Design the turning column that joins a robot's base to its shoulder. Datum: the vertical axis at the lower reducer's face; x forward, z up.

Both reducers have a 390 mm flange, a 325 mm spigot 20 mm long, and 36 M10 on a 358 mm circle. The lower one faces down at the datum. The shoulder's faces right at x = 350, z = 325, 60 mm right of centre. Each motor's face lies 90 mm behind its reducer's: pilot 180, four M12 on 215. The lower motor is 190 mm square and 267 long, and comes in from above.

A 40 mm stop pin stands on the right at x = 130, z = 340. It takes 52 kN, 68 mm out from the shoulder reducer's face. From 32 mm outside that face, buffers sweep a 480 mm circle round the shoulder.

Each drive peaks at 7,800 N m; tipping at the datum reaches 10,000 N m. Fork pockets bolt on at the right, an electronics box at the left. A cable tray hangs from six M6 on a 408 mm circle round the lower reducer, at 0°, ±70°, ±110° and 180° from the front. A conduit holder hangs from two M8, 104 mm apart along x, under a pad at x = 400, z = 124, 60 mm left of centre. 400 yearly.

Two large drives at right angles must keep their alignment, so they share one casting. It turns close to the vertical axis, where weight costs little; grey iron gives stiffness and good threads. It is sand cast on its side with one core, and milled from four sides.

Two cheeks with 13 mm walls rise beside the lower motor and carry a barrel 394 mm across for the shoulder drive. The bay between them is 208 mm wide and open at the top and rear, so the 190 mm motor drops in. Behind each reducer stands a 16 mm floor. Tipping adds only 4 × 10,000 / (36 × 0.358) = 3.1 kN to the most loaded M10.

The stop pin's seat is 91 mm deep, in a boss 116 mm across. The boss runs on into the right cheek, but stands out only 28 mm where the buffers pass. The motor bay ends at x = 104, which leaves about 7 mm of iron beside the pin's seat.

The part in build123d (millimetres):

```python
"""Column. The origin is on the vertical axis at floor level, 490 mm below the brief's datum; x is forward and z up. A1 is the lower drive, A2 the shoulder's."""

import math
from bisect import bisect
from collections import namedtuple
from functools import cache
from itertools import accumulate
from build123d import *

SHOULDER_X, SHOULDER_Z = 350, 815
DRAFT = math.tan(math.radians(2))
STOCK = 4  # on the machined faces of castings
REAM_STOCK = 0.3
DRILL_POINT = 0.3
SEAT_LEAD, RING_LEAD, LEAD_SLOPE = 0.8, 2, math.tan(math.radians(30))  # how deep the lead-ins of milled seats are, and of those that a 3 mm O-ring enters
PITCH = {3: 0.5, 4: 0.7, 5: 0.8, 6: 1, 8: 1.25, 10: 1.5, 12: 1.75, 16: 2}
CLEAR = {3: 3.4, 4: 4.5, 5: 5.5, 6: 6.6, 8: 9, 10: 11, 12: 13.5, 16: 17.5, 20: 22}
UP = (0, 0, 1)
DOWN = (0, 0, -1)
FRONT = (1, 0, 0)
LEFT = (0, 1, 0)
RIGHT = (0, -1, 0)
CENTRE = [(0, 0)]


def face(out, x=0, y=0, z=0):
    """The plane of a face through (x, y, z) that looks toward out."""
    return Plane((x, y, z), x_dir=LEFT if out[0] else FRONT, z_dir=out)


def polar(r, angle):
    return r * math.cos(math.radians(angle)), r * math.sin(math.radians(angle))


def circle(d, count, first=0):
    return [polar(d / 2, first + k * 360 / count) for k in range(count)]


def grid(xs, ys):
    return [(x, y) for x in xs for y in ys]


Pocket = namedtuple("Pocket", "name side w h r depth stock cored lead", defaults=(0, 0, 0))
Holes = namedtuple("Holes", "name side at d depth kind stock fine", defaults=("drill", 0, 0))  # kind: drill, blind, tap, tap through, thread, ream, ream blind, dowel, counterbore, notch
PLUG_D = 10
PLUG_PITCH = 1


def pitch(holes):
    return holes.fine or PITCH.get(holes.d, 0)


def ports(name, side, at, depth):
    """Tapped for oil and grease plugs."""
    return Holes(name, side, at, PLUG_D, depth, "tap through", fine=PLUG_PITCH)


def seat(name, side, d, depth, stock=0, cored=0, lead=0):
    return Pocket(name, side, d, d, d / 2, depth, stock, cored, lead)


NOTCH_D = 5
Reducer = namedtuple("Reducer", "flange thick body bolt_circle bolts length pin_circle throw disc module pinion wheel motor_face notch drains")
SHOULDER_GEAR = Reducer(390, 18, 325, 358, 36, 100, 274, 2.2, 20, 1.75, 14, 70, 90, 142, (-40,))
SPIGOT = 20
PINION_SEAL = 62
DRIVE_WALL = 38
Socket = namedtuple("Socket", "thread insert depth barrel length neck rise mouth")
M23, M40 = Socket(23, 17, 12, 27, 44, 24, 24, 30), Socket(40, 32, 16, 44, 66, 36, 34, 42)
Motor = namedtuple("Motor", "flange plate body flute length pilot bolt_circle screw stator rotor journal bearing sockets tail power relief", defaults=(0, M23, 0))
MAIN_MOTOR = Motor(190, 16, 178, 65, 255, 180, 215, 12, 150, 90, 35, (72, 17), (-165, -230))
SHOULDER_MOTOR = MAIN_MOTOR._replace(body=186, length=285, stator=168, rotor=106, sockets=(-190, -258), power=M40, relief=30)  # A2 has no counterbalance, so its motor bears the arm's whole weight


def drive_cuts(name, side, gear, stock, thread=20):
    """Face, spigot, seal seat and bolt ring for a main reducer's case."""
    return [seat(f"{name} case face", side, gear.flange + 8, 0, stock, gear.body - 20),
            seat(f"{name} spigot", side, gear.body, SPIGOT + 0.5, 0, gear.body - 2 * STOCK - 4, RING_LEAD),
            seat(f"{name} seal seat", side.offset(-SPIGOT - 2), PINION_SEAL, 9, 0, 40, SEAT_LEAD),
            seat(f"{name} pinion bore", side.offset(-SPIGOT - 11), 52, 9, 0, 40),
            Holes(f"{name} case screws", side, circle(gear.bolt_circle, gear.bolts, 180 / gear.bolts), 10, thread, "tap")]


def motor_cuts(name, side, motor, stock, cored, shift=(0, 0), spare=14):
    """shift draws the pilot out to a slot; the face is longer than the flange by spare."""
    return [Pocket(f"{name} motor face", side, motor.flange + spare, motor.flange + 14, 26, 0, stock, cored * 0.7),
            Pocket(f"{name} motor pilot", side, *[motor.pilot + 2 * s for s in shift], motor.pilot / 2, 6, 0, cored, SEAT_LEAD * (not any(shift))),
            Holes(f"{name} motor screws", side, circle(motor.bolt_circle, 4, 45), motor.screw, 2 * motor.screw, "tap")]


COLUMN_Z = 490
COLUMN_PARTING, COLUMN_WALL = -30, 13
COLUMN_ROWS = [(*row, COLUMN_PARTING) for row in (
    (COLUMN_Z - STOCK, -216, 216, -216, 216, 2), (525, -212, 222, -210, 210, 2.05), (570, -200, 262, -188, 182, 2.5), (625, -178, 345, -168, 148, 3.2),
    (690, -125, 440, -155, 130, 4), (770, -5, 460, -142, 121, 4.5), (860, 130, 450, -128, 117, 4.5), (935, 245, 420, -90, 108, 4))]
BARREL_D, BARREL_FACE, BARREL_END, BARREL_WALL, MOTOR_BOSS, MOTOR_BOSS_BORE, SWEEP_D = 394, -60, 128, 15, 240, 168, 484
A1_SIDE, A2_SIDE = face(DOWN, z=COLUMN_Z), face(RIGHT, SHOULDER_X, BARREL_FACE, SHOULDER_Z)
LIFT_PADS, LIFT_HOLES, LIFT_Y = (-78, 66), (612, 668), 216
STOP_R, A2_STOP = 220, 176
STOP_D = 42
STOP_SHANK = 40
A2_STOP_DEPTH, A2_STOP_BOSS = 91, (116, 110)  # the A2 pin's seat, and the diameter and length of the boss round it
A2_STOP_SIDE = Plane(A2_SIDE.location * Rot(0, 0, A2_STOP) * Pos(STOP_R, 0))
STOP_COLLAR, STOP_COLLAR_STEP = 68, 28  # how far that boss stands out in the right cheek, and under the buffer blocks' screws
MOTOR_BAY, MOTOR_BAY_WIDTH = (-256, 99), 208  # the A1 motor's room: x from and to
HOLDER_HOLES = 52
COLUMN_HOLDER = (400, 60, 614)
TRAY_SCREWS = [polar(204, a) for a in (0, 70, 110, 180, -110, -70)]
COLUMN_CUTS = [
    seat("foot", A1_SIDE, 450, 0, 2 * STOCK + 1, SHOULDER_GEAR.body - 20),
    *drive_cuts("A1", A1_SIDE, SHOULDER_GEAR, 0)[1:],
    Holes("tray screws", A1_SIDE, TRAY_SCREWS, 6, 12, "tap"),
    Pocket("holder pad", face(DOWN, *COLUMN_HOLDER), 136, 56, 10, 0, 2 * STOCK),
    Holes("holder screws", face(DOWN, *COLUMN_HOLDER), grid((-HOLDER_HOLES, HOLDER_HOLES), (0,)), 8, 12, "tap"),
    *drive_cuts("A2", A2_SIDE, SHOULDER_GEAR, STOCK),
    Holes("stop pin seat", A2_SIDE, [polar(STOP_R, A2_STOP)], STOP_SHANK, A2_STOP_DEPTH, "ream blind"),
    *motor_cuts("A1", face(UP, z=COLUMN_Z + SHOULDER_GEAR.motor_face), MAIN_MOTOR, STOCK, 160, spare=4),
    *motor_cuts("A2", face(LEFT, SHOULDER_X, BARREL_FACE + SHOULDER_GEAR.motor_face, SHOULDER_Z), SHOULDER_MOTOR, STOCK, 160),
    Pocket("lifting pads", face(RIGHT, sum(LIFT_PADS) / 2, -LIFT_Y, sum(LIFT_HOLES) / 2), 240, 140, 26, 0, STOCK),
    Holes("fork pocket screws", face(RIGHT, y=-LIFT_Y), grid(LIFT_PADS, LIFT_HOLES), 16, 24, "tap"),
    Pocket("converter box pads", face(LEFT, sum(LIFT_PADS) / 2, LIFT_Y, sum(LIFT_HOLES) / 2), 240, 140, 26, 0, STOCK),
    Holes("converter box screws", face(LEFT, y=LIFT_Y), grid(LIFT_PADS, [-z for z in LIFT_HOLES]), 6, 14, "tap")]
OIL_HOLES = [ports("oil plugs", side.offset(-DRIVE_WALL).reverse(), at, DRIVE_WALL - SPIGOT - 2)
             for side, at in ((A1_SIDE, [polar(136, a) for a in (145, 180, 215)]), (A2_SIDE, circle(272, 4, 45)))]
COLUMN_FIXING = Holes("fixture screws", A1_SIDE.offset(-SPIGOT - 2), circle(MAIN_MOTOR.bolt_circle, 4, 45), CLEAR[8], SHOULDER_GEAR.motor_face - SPIGOT + 2)
FIXING_PORTS = ports("fixture hole plugs", COLUMN_FIXING.side, COLUMN_FIXING.at, 11)
COLUMN_EARTH = Holes("earth screw", face(UP, -168, -20, COLUMN_Z + DRIVE_WALL), CENTRE, 6, 10, "tap")


def section(x, y0, y1, z0, z1, n, mid, slope):
    """The outline across X at x, widest at height mid. n: 2 is an ellipse, 6 nearly square. Both halves lean in by slope, the draft."""
    y, half, edges = (y0 + y1) / 2, (y1 - y0) / 2, []
    for high in (z1 - mid, z0 - mid):
        lean = min(slope * abs(high), 0.6 * half)
        turns = [k * math.pi / 400 for k in range(401)]
        rise = [abs(math.sin(t)) ** (2 / n) if 0 < k < 400 else 0 for k, t in enumerate(turns)]
        fine = [Vector(x, y + (half - lean * r) * math.copysign(abs(math.cos(t)) ** (2 / n), math.cos(t)), mid + high * r) for t, r in zip(turns, rise)]
        run = [0, *accumulate((b - a).length for a, b in zip(fine, fine[1:]))]
        spots = [(bisect(run, s := run[-1] * k / 12) - 1, s) for k in range(1, 12)]
        points = [fine[0], *(fine[i] + (fine[i + 1] - fine[i]) * ((s - run[i]) / (run[i + 1] - run[i])) for i, s in spots), fine[-1]]
        ways = [Vector(0, -lean, way * high).normalized() * (run[-1] / 12) for way in (1, -1)]
        edges.append(Edge.make_spline(points, ways, parameters=list(range(13)), scale=False))
    return Wire(edges)


def even(rows):
    """Rows at even steps, on curves that pass through the given ones and never overshoot them."""
    steps = [math.hypot(b[0] - a[0], max(abs(v - u) for u, v in zip(a[1:5], b[1:5]))) for a, b in zip(rows, rows[1:])]
    rates = [[(v - u) / h for u, v in zip(a, b)] for a, b, h in zip(rows, rows[1:], steps)]
    slopes = [rates[0], *([2 * p * q / (p + q) if p * q > 0 else 0 for p, q in zip(a, b)] for a, b in zip(rates, rates[1:])), rates[-1]]
    out, count = [], min(max(round(sum(steps) / 25), 16), 40)
    for i in range(count):
        s, k = i * sum(steps) / (count - 1), 0
        while k < len(steps) - 1 and s > steps[k]:
            s, k = s - steps[k], k + 1
        t, h = s / steps[k], steps[k]
        out.append([(1 + 2 * t) * (1 - t) ** 2 * a + t * (1 - t) ** 2 * h * p + t * t * (3 - 2 * t) * b + t * t * (t - 1) * h * q
                    for a, b, p, q in zip(rows[k], rows[k + 1], slopes[k], slopes[k + 1])])
    return out


def neighbours(rows):
    return [(rows[max(k - 1, 0)], rows[min(k + 1, len(rows) - 1)]) for k in range(len(rows))]


def lofted(rows, at=Plane.XY, wall=0):
    """A smooth solid along X through rows (x, y0, y1, z0, z1, n, mid); with wall, the room inside it."""
    rows = even([(r[0], *(r[i] + wall * math.hypot(1, (b[i] - a[i]) / (b[0] - a[0])) * (1 if i % 2 else -1) for i in range(1, 5)), *r[5:]) for r, (a, b) in zip(rows, neighbours(rows))])
    steep = [min(math.hypot(1, max(abs(b[1] - a[1]), abs(b[2] - a[2])) / (b[0] - a[0])), 4) for a, b in neighbours(rows)]
    return Solid.make_loft([at * section(*r, DRAFT * s) for r, s in zip(rows, steep)])


def rod(side, d, z0, z1, at=(0, 0)):
    """A cylinder square to a face, from z0 to z1 above it."""
    return Solid.make_cylinder(d / 2, abs(z1 - z0)).moved(side.location * Pos(*at, min(z0, z1)))


def cone(side, d0, d1, z0, z1, at=(0, 0)):
    (z0, d0), (z1, d1) = sorted([(z0, d0), (z1, d1)])
    return Solid.make_cone(d0 / 2, d1 / 2, z1 - z0).moved(side.location * Pos(*at, z0))


def boss(side, d, root, top, at=(0, 0)):
    """A drafted boss that is d across at its top."""
    return cone(side, d + 2 * DRAFT * abs(top - root), d, root, top, at)


def outline(w, h, r):
    with BuildSketch() as sketch:
        if 2 * r < min(w, h):
            RectangleRounded(w, h, r) if r else Rectangle(w, h)
        else:
            Circle(r) if w == h else SlotOverall(max(w, h), 2 * r, rotation=0 if w > h else 90)
    return sketch.face()


def slab(side, w, h, r, z0, z1, at=(0, 0)):
    """A block with round corners, square to a face."""
    return Solid.extrude(outline(w, h, r), (0, 0, abs(z1 - z0))).moved(side.location * Pos(*at, min(z0, z1)))


def pad(side, w, h, r, root, top, at=(0, 0)):
    """A drafted pad that is w by h at its top."""
    grow = DRAFT * abs(top - root)
    rims = [outline(w + 2 * g, h + 2 * g, r + g).outer_wire().moved(side.location * Pos(*at, z)) for g, z in ((grow, root), (0, top))]
    return Solid.make_loft(rims, ruled=True)


def turned(profile, side=Plane.XY, round_off=()):
    """A solid of revolution from its (diameter, z) outline; round_off lists (corner's number, radius)."""
    with BuildPart() as part:
        with BuildSketch(Plane.XZ) as half:
            Polygon(*[(d / 2, z) for d, z in profile], align=None)
            for k, r in round_off:
                fillet(half.vertices().sort_by_distance((profile[k][0] / 2, profile[k][1], 0))[0], r)
        revolve(axis=Axis.Z)
    return part.solid() if side == Plane.XY else part.solid().moved(side.location)


def drill_depth(holes):
    """How deep the drill's full diameter goes."""
    return holes.depth + {"tap": 3 * pitch(holes), "dowel": 1}.get(holes.kind, 0)


def cut(*tools):
    add(list(tools), mode=Mode.SUBTRACT)


def machine(features):
    """Takes pockets and holes out of the part that is being built."""
    pockets = [turned([(0, -f.depth), (f.w, -f.depth), (f.w, -f.lead), (f.w + 2 * f.lead * LEAD_SLOPE, 0), (0, 0)], f.side) if f.lead else slab(f.side, f.w, f.h, f.r, -f.depth, f.stock)
               for f in features if isinstance(f, Pocket)]
    holes = []
    for f in (f for f in features if isinstance(f, Holes)):
        core = f.d - (pitch(f) if f.kind == "tap" else REAM_STOCK)
        mouth = [(NOTCH_D, 0), (f.d, (f.d - NOTCH_D) / 2)] if f.kind == "notch" else [(f.d, f.stock)]
        run_out = [(core, -f.depth), (core, -drill_depth(f))] * (drill_depth(f) > f.depth)
        hole = turned([(0, f.stock), *mouth, (f.d, -f.depth), *run_out, (0, -drill_depth(f) - DRILL_POINT * f.d * f.kind.endswith(("blind", "notch")))][::-1])
        holes += [hole.moved(f.side.location * Pos(*p)) for p in f.at]
    if pockets + holes:
        cut(*pockets, *holes)


def finished(blank, features, *rooms):
    with BuildPart() as part:
        add(blank)
        for room in rooms:
            cut(room)
        machine(features)
    return part.part


XY = Plane.XY
COLUMN_AXES = Plane((0, 0, 0), x_dir=UP, z_dir=LEFT)


def gear_room(side, gear):
    """The cast hollow behind a main reducer."""
    return boss(side, gear.body - 2 * STOCK - 2, 20, -SPIGOT - 2)


def stop_collar():
    """The A2 pin's boss runs on into the right cheek and ties it to the barrel, clear of the reducer's flange and of the buffers' way"""
    root = A2_STOP_BOSS[0] - 2
    with BuildPart() as collar:
        add(turned([(0, 0), (root, 0), (root - 5, STOP_COLLAR), (0, STOP_COLLAR)], A2_STOP_SIDE, [(2, 10)]))
        cut(boss(A2_SIDE, SHOULDER_GEAR.flange + 18, 200, 0), boss(A2_SIDE, SWEEP_D + 2 * DRAFT * STOP_COLLAR_STEP, 200, STOP_COLLAR_STEP))
    return collar.part


@cache
def column_skin():
    parting, end = BARREL_FACE - COLUMN_PARTING, BARREL_FACE - BARREL_END
    bore, motor = BARREL_D - 2 * BARREL_WALL - 8, -SHOULDER_GEAR.motor_face - STOCK
    stop_d, stop_length = A2_STOP_BOSS
    with BuildPart() as column:
        add(lofted(COLUMN_ROWS, COLUMN_AXES))
        cut(boss(A2_SIDE, SWEEP_D, 200, 0))
        add(stop_collar())
        cut(pad(A2_STOP_SIDE, STOP_D + 24, STOP_D + 4, STOP_D / 2 + 2, 200, 0, (-10, 0)))  # the pin's way in, open toward the reducer
        add(turned([(0, STOCK), (BARREL_D - 2, STOCK), (BARREL_D, parting), (BARREL_D - 7, end), (0, end)], A2_SIDE, [(3, 10)]))
        add(turned([(0, 0), (stop_d - 2, 0), (stop_d, parting), (stop_d - 6, -stop_length), (0, -stop_length)], A2_STOP_SIDE, [(3, 10)]))
        for x in LIFT_PADS:
            add([pad(face(out, x, 0, sum(LIFT_HOLES) / 2), 44, 104, 18, 100, LIFT_Y + STOCK) for out in (LEFT, RIGHT)])
        add(pad(face(LEFT, COLUMN_HOLDER[0], 0, COLUMN_HOLDER[2] + 43), 132, 90, 6, COLUMN_PARTING, COLUMN_HOLDER[1] + 26))
        cut(gear_room(A2_SIDE, SHOULDER_GEAR))
        cut(turned([(0, -DRIVE_WALL), (MOTOR_BOSS_BORE - 4, -DRIVE_WALL), (MOTOR_BOSS_BORE, motor), (MOTOR_BOSS, motor), (MOTOR_BOSS + 4, -DRIVE_WALL), (bore - 8, -DRIVE_WALL), (bore + 2, end - 40), (0, end - 40)],
                   A2_SIDE, [(1, 6), (4, 6), (5, 6)]))
    return column.part


@cache
def column_room():
    """The hollow between the cheeks, open at the back for the A1 motor"""
    motor = COLUMN_Z + SHOULDER_GEAR.motor_face + STOCK
    with BuildPart() as room:
        add(lofted([(COLUMN_Z + DRIVE_WALL, *COLUMN_ROWS[1][1:]), *COLUMN_ROWS[2:-1]], COLUMN_AXES, COLUMN_WALL))
        cut(rod(A2_SIDE, SWEEP_D + 2 * COLUMN_WALL + 6, -COLUMN_WALL, 200), rod(A2_SIDE, A2_STOP_BOSS[0] - 10, 2 - A2_STOP_BOSS[1], 0, polar(STOP_R, A2_STOP)))
        cut(rod(A2_SIDE, BARREL_D - 10, -250, 0))
        cut(rod(XY, MOTOR_BOSS, COLUMN_Z, motor))
        add([slab(XY, MOTOR_BAY[1] - MOTOR_BAY[0], MOTOR_BAY_WIDTH, 26, motor, 900, (sum(MOTOR_BAY) / 2, 0)), rod(XY, MOTOR_BAY_WIDTH - 0.5, motor, 900)])
        add(rod(XY, MOTOR_BOSS_BORE, COLUMN_Z + DRIVE_WALL, motor + 1))
        add([rod(XY, 44, COLUMN_Z, motor), gear_room(A1_SIDE, SHOULDER_GEAR)])
    return room.part


result = finished(column_skin(), [*COLUMN_CUTS, *OIL_HOLES, COLUMN_FIXING, FIXING_PORTS, COLUMN_EARTH], column_room())
```
